At the shoulder of a robot arm, this part clamps the outer ring of a 90 mm crossed roller bearing into a steel housing, holds a 70 x 85 x 8 lip seal and keeps the grease in, while the bearing passes on a tilting moment of 360 N m. Measured from the ring's upper face, the housing's 90 mm bore ends at +4.0 mm in a flat face with eight tapped M4 holes on a 98 mm circle, the first at 22.5°, and a 4 mm dowel 50 mm from the axis at 180°; screw heads stand outside 112 mm diameter, and the arm turns above +17 mm. The ring's width varies by 0 to -0.1 mm, its rollers run on a 74.2 mm circle, and a 4 mm pin dropped through the arm 48 mm from the axis at 0° must find the joint's zero here; 400 are needed a year.

The clamp force must reach the bearing whatever its width, so the flange stops 0.3 mm above the housing, three times the ring's tolerance. A spigot enters the bore and presses only the outer ring, from 78.2 mm outward.

Eight M4 screws hold it. The tilt asks at most 4 x 360 / (8 x 0.098) = 1.8 kN of one screw, against about 5.6 kN of preload. Their heads are sunk 4.5 mm, below the turning arm, and the top face leaves that arm 1 mm.

An O-ring groove 2 mm wide and 1.2 deep in the spigot closes the static joint. The seal sits in an 85 mm pocket, 8.5 deep.

The zero hole is 8 mm deep, and a through hole for the dowel fixes its angle to the housing. All faces are round, so it is turned from hollow C45 bar, drilled and zinc plated against rust where it shows.

The model, in CadQuery:

```python
"""J1 bearing cap. Its z = 0 is the underside of the turning arm, 17 mm above the upper face of the bearing's ring."""

import math
import cadquery as cq

PILOT_PLAY = 0.03  # taken off a spigot that centres in a bore
CLEAR = {3: 3.4, 4: 4.5, 5: 5.5, 6: 6.6}
DOWEL_HOLE = 8
DOWEL_SLIP = 4.03

CAP_DOWELS = [(-50, 0)]  # clocks the shoulder's cap, which has the zero hole, on its housing
ZERO_PINS = [(48, 0)]  # at zero a 4 mm pin drops through the inner arm into the next link

CAP_SUNK = 4.5
CAP_SUNK_D = 7.5
CLAMP_GAP = 0.3
CAP_SPIGOT = 4
CORD_GROOVE, CORD_DEPTH, CORD_FROM = 2, 1.2, 2.25

bearing = (60, 90, 13, 74.2, 4.9)
seal_size = (70, 85, 8)
cap_d, cap_h, cap_pcd = 108, 12, 98

cap_top = -1
neck_low = cap_top - cap_h
bearing_top = neck_low - CAP_SPIGOT
cap_end = neck_low + CLAMP_GAP
cord_z = bearing_top + CORD_FROM


def chamfered(points):
    """The corners of a half section (r, z) or (r, z, chamfer), with each chamfer drawn out."""
    drawn = []
    for before, p, after in zip(points[-1:] + points[:-1], points, points[1:] + points[:1]):
        if len(p) == 2:
            drawn.append(p)
        else:
            drawn += [tuple(p[i] + (q[i] - p[i]) * p[2] / math.dist(p[:2], q[:2]) for i in (0, 1)) for q in (before, after)]
    return drawn


seat, seal, throat, neck = bearing[1] / 2, seal_size[1] / 2, bearing[3] / 2 + 2, cap_d / 2
floor, spigot = cap_top - seal_size[2] - 0.5, seat - PILOT_PLAY / 2

# For the O-ring on the spigot that presses the bearing's outer ring, upward.
groove_floor = seat - CORD_DEPTH
low, high = cord_z - CORD_GROOVE / 2, cord_z + CORD_GROOVE / 2
cord_groove = [(spigot, low), (groove_floor, low), (groove_floor, high), (spigot, high)]

cap_section = [
    (neck, cap_top, 0.5),
    (seal, cap_top, 0.5),
    (seal, floor),
    (throat, floor),
    (throat, bearing_top),
    (spigot, bearing_top, 0.3),
    *cord_groove,
    (spigot, cap_end),
    (neck, cap_end, 0.3),
]

cap = (
    cq.Workplane("XZ")
    .polyline(chamfered(cap_section))
    .close()
    .revolve(360, (0, 0, 0), (0, 1, 0))
)
top = cq.Plane(origin=(0, 0, cap_top))
cap = (
    cap.copyWorkplane(cq.Workplane(top))
    .polarArray(cap_pcd / 2, 22.5, 360, 8)
    .cboreHole(CLEAR[4], CAP_SUNK_D, CAP_SUNK, cap_h)
)
cap = cap.copyWorkplane(cq.Workplane(top)).pushPoints(ZERO_PINS).hole(DOWEL_SLIP, DOWEL_HOLE)
cap = cap.copyWorkplane(cq.Workplane(top)).pushPoints(CAP_DOWELS).hole(DOWEL_SLIP, cap_h)

result = cap
```
